- A leveling blade rolls about a bearing housing slung below a square upright. This part joins the two at the rear.
- Datum: the roll axis; heights are measured up from it.
- Housing: steel tube, 94 mm outside, welded in.
- Upright: 70 × 70 mm, its foot 50 mm above the axis. This part lies on its rear face and is welded to it.
- A second joint on the upright's front face, 78 mm away, shares the load.
- The blade's carrier passes below. Its flat top stays 58 mm from the axis while it swings 15° each way.
- Another swinging plate passes 12 mm behind the upright's rear face.
- Worst load: 44 kN sideways at the axis, when the blade's end catches.
- Mud; 60 a year.

With only 12 mm behind the upright, this has to be a flat plate. I choose 8 mm S355, laser cut, which leaves 4 mm to the plate that swings behind it.

The lower end is round, 55 mm in radius about the roll axis. The carrier's top stays 58 mm away at every angle, so a 3 mm gap remains through the whole swing. A square foot would be struck.

At the upright's foot the plate is about 95 mm wide. There 44 kN acts on a 50 mm arm: 2.2 kN m over 8 × 95²/6 = 12,000 mm³ is about 180 MPa.

Above that the outline narrows and ends 148 mm over the axis, which gives nearly 100 mm of overlap. It starts wider than the upright and finishes narrower, so the weld runs up the tube's corners for the first 55 mm and then follows the plate's slanting edges; only 36 mm at the top lies straight across the tube. The 94.4 mm hole lets the housing slide in.

The part in FreeCAD (millimetres):

```python
"""Roll cheek."""

import math

import FreeCAD as App
import Part
from FreeCAD import Vector


def sin(degrees):
    return math.sin(math.radians(degrees))


def cos(degrees):
    return math.cos(math.radians(degrees))


def polar(radius, degrees):
    return Vector(radius * cos(degrees), radius * sin(degrees), 0)


TAB = 8
ROLL_HOUSING = 94


def band(circles):
    """The line of a taut band round circles (x, y, r), listed anticlockwise; a negative r presses from outside."""
    circles = [(Vector(x, y, 0), r) for x, y, r in circles]
    normals = []
    for (a, ra), (b, rb) in zip(circles, circles[1:] + circles[:1]):
        normals.append(math.degrees(math.atan2((b - a).y, (b - a).x) - math.acos((ra - rb) / (b - a).Length)))
    edges = []
    for k, (centre, r) in enumerate(circles):
        come, go, (after, r_after) = normals[k - 1], normals[k], circles[(k + 1) % len(circles)]
        sweep_angle = (go - come) % 360 - (360 if r < 0 else 0)
        arc = [centre + polar(r, come + sweep_angle * f) for f in (0, 0.5, 1)]
        edges += [Part.Arc(*arc).toShape(), Part.LineSegment(arc[2], after + polar(r_after, go)).toShape()]
    return Part.Wire(edges)


def wrap(circles):
    return Part.Face(band(circles))


cheek = wrap([(0, 0, ROLL_HOUSING / 2 + 8), (34, 60, 12), (18, 140, 8), (-18, 140, 8), (-34, 60, 12)])
part = cheek.extrude(Vector(0, 0, TAB))
part = part.cut(Part.makeCylinder((ROLL_HOUSING + 0.4) / 2, TAB))

result = part
Part.show(result)
```
